- Fixes a horizontal porcelain bushing to the outside of a cabinet wall and seals the joint.
- Datum: the bushing's axis and the wall's outer face.
- Wall: 68 mm hole. Four M6 screws come from inside on an 87 mm circle and reach 13 mm beyond the wall.
- Gasket: 100 mm outside, 75.5 inside, 2 mm thick when free, to be squeezed by 10 to 25% however hard the screws are driven.
- Porcelain: a rough 60 mm stem, to be held in cement. Its first shed, 132 mm across, begins 58.6 mm from the wall.
- Load: about 5 kg, centred some 100 mm outside the wall.
- 400 A of alternating current runs along the axis.
- Rain must not reach the screw threads from outside. 120 a year.

Fired porcelain can't be held to a close fit, so the bore is 70 mm and leaves 5 mm of cement round the stem. A groove 76 mm in diameter and 5 mm wide keys the cement against pull.

Toward the wall a land of 75 mm diameter stands 1.6 mm proud, inside the gasket. It touches the wall first, so the 2 mm gasket is squeezed by 20% whatever the torque.

The boss is 100 mm, the gasket's own size. Its four M6 holes are blind, tapped 15 mm deep and open only toward the wall, so no thread meets the rain. The screws engage 13 - 1.6 = 11.4 mm. The bushing's weight pulls each upper screw with only about 35 N. At the outer end the body widens to 150 mm and meets the first shed.

It is turned from aluminium 6061, which is not magnetic and so stays cool round the current. The holes are drilled and tapped afterwards.

CAD program (build123d, mm):

```python
"""Earth flange. z runs outward along the bushing's axis from the boss's face; the wall's outer face is at z = -1.6."""

from math import cos, radians, sin
from build123d import *

THIN_SEAT = 1.6
WALL_CIRCLE = 87
LAND_D = 75
BOSS_D, BOSS_H, FLANGE_D, FLANGE_H, FLANGE_BORE, FLANGE_TAP, FLANGE_DRILL = 100, 41, 150, 57, 70, 15, 19
KEY_D, KEY_AT, KEY_W = 76, 28, 5  # the groove that keys the cement in the flange
EDGE = 1
UP = (Align.CENTER, Align.CENTER, Align.MIN)
CORNERS = [(-1, -1), (1, -1), (1, 1), (-1, 1)]


def four(across, along, u=0, v=0):
    return [(u + a * across / 2, v + b * along / 2) for a, b in CORNERS]


def circle_of_four(d, u=0, v=0):
    return four(d * cos(radians(45)), d * sin(radians(45)), u, v)


def ring(outside, bore, height, edge=0):
    with BuildPart() as body:
        Cylinder(outside / 2, height, align=UP)
        if edge:
            chamfer(body.edges().filter_by(GeomType.CIRCLE), edge)
        Hole(bore / 2)
    return body.part


def make_flange_cement():
    with BuildPart() as cement:
        add(ring(FLANGE_BORE, 60, FLANGE_H))
        with Locations((0, 0, KEY_AT)):
            add(ring(KEY_D, FLANGE_BORE, KEY_W))
    return cement.part


with BuildPart() as flange:
    add(ring(BOSS_D, FLANGE_BORE, BOSS_H))
    with Locations((0, 0, -THIN_SEAT)):  # meets the wall and so sets the gasket's squeeze
        add(ring(LAND_D, FLANGE_BORE, THIN_SEAT))
    with Locations((0, 0, BOSS_H)):
        add(ring(FLANGE_D, FLANGE_BORE, FLANGE_H - BOSS_H, 2 * EDGE))
    add(make_flange_cement(), mode=Mode.SUBTRACT)
    with Locations(*circle_of_four(WALL_CIRCLE)):  # M6
        Cylinder(3, FLANGE_TAP, align=UP, mode=Mode.SUBTRACT)
        Cylinder(2.5, FLANGE_DRILL, align=UP, mode=Mode.SUBTRACT)

result = flange.part
```
